- Covers the lamp at the end of a drone's arm, lets its light out and keeps water off the board.
- Seat: a metal ring 46 mm in diameter and 4 mm long, which stands out from the arm's end face.
- On the ring's face lies a 38 mm circuit board, 1.6 mm thick, with LEDs. Two screw heads, 10 mm either side of the centre, stand 1.7 mm above it.
- No load but air flow, water jets and knocks in handling.
- Outdoors, in sun and spray.
- Yearly number: 800.

Light must pass and knocks must not crack it, so the material is clear polycarbonate, in a UV-stabilised grade: the sun yellows the plain one and makes it brittle. At 800 a year a small injection mould pays, and it gives a clear dome with no polishing.

The dome is 50.3 mm across and 19 mm deep, with a 2 mm wall. Its mouth measures 46.3 mm, which leaves 0.15 mm a side for adhesive at the mouth and 0.09 mm at the ring's face. A 46.1 mm mouth would be too tight: a moulded mouth of this size can come out 0.1 mm small, which would take up the whole gap, and 4 mm in, at the ring's full length, the taper would already narrow the bore to 45.98 mm. The bond replaces screws and a gasket. Inside, about 13 mm stay free above the ring's face, well clear of board and screw heads.

The first 3 mm are straight, for the bond. Above that the wall tapers about 3° a side, so that the part leaves the mould. The crown has twelve facets. A hollow lip, 25 mm wide, hangs to 43 mm below the centre; it is open at the rim's side, so the whole cap comes off one core without slides.

The model, in CadQuery:

```python
"""Lamp cap. The rim lies on z = 0 and the crown points to +z, out along the arm; y is up."""

import math
import cadquery as cq

def tan(a): return math.tan(math.radians(a))


CAP_D, CAP_L, CAP_WALL, SPOUT_W, SPOUT_LOW, SPOUT_L = 50.3, 19, 2, 25, -43, 13
FACETS, FACET_LEAN = 12, 30


def turned(outer):
    """A turned piece, from its (diameter, station) list."""
    points = [(0, outer[0][1])] + [(d / 2, s) for d, s in outer] + [(0, outer[-1][1])]
    return cq.Workplane("XZ").polyline(points).close().revolve(360, (0, 0, 0), (0, 1, 0))


def cap_body(inset):
    """The lamp's dome along z: a short seat, a drafted wall and a crown of twelve facets."""
    d, high, shoulder = CAP_D - 2 * inset, CAP_L - inset, 10.5 - inset * 0.3
    dome = turned([(d, 0), (d, 3), (d - 0.8, shoulder), (d - 6, high - 3), (d - 22 + inset, high)])
    corner_r = (d / 2 - 1.4 + shoulder * tan(FACET_LEAN)) / math.cos(math.pi / FACETS)
    angles = [math.pi * (2 * i + 1) / FACETS for i in range(FACETS)]
    facets = (
        cq.Workplane("XY")
        .polyline([(corner_r * math.cos(a), corner_r * math.sin(a)) for a in angles])
        .close()
        .extrude(CAP_L + 1, taper=FACET_LEAN)
    )
    return dome.intersect(facets)


def spout_body(inset):
    section = (
        cq.Sketch()
        .rect(SPOUT_W - 2 * inset, -SPOUT_LOW - 12 - 2 * inset)
        .vertices()
        .fillet(8 - inset)
    )
    return (
        cq.Workplane("XY", origin=(0, (SPOUT_LOW - 12) / 2, 0))
        .placeSketch(section)
        .extrude(SPOUT_L - inset, taper=2)
        .faces(">Z")
        .edges()
        .fillet(5 - inset)
    )


result = (
    spout_body(0)
    .cut(spout_body(CAP_WALL).cut(turned([(CAP_D, 0), (CAP_D + 0.5, SPOUT_L)])))
    .union(cap_body(0))
    .cut(cap_body(CAP_WALL))
)
```
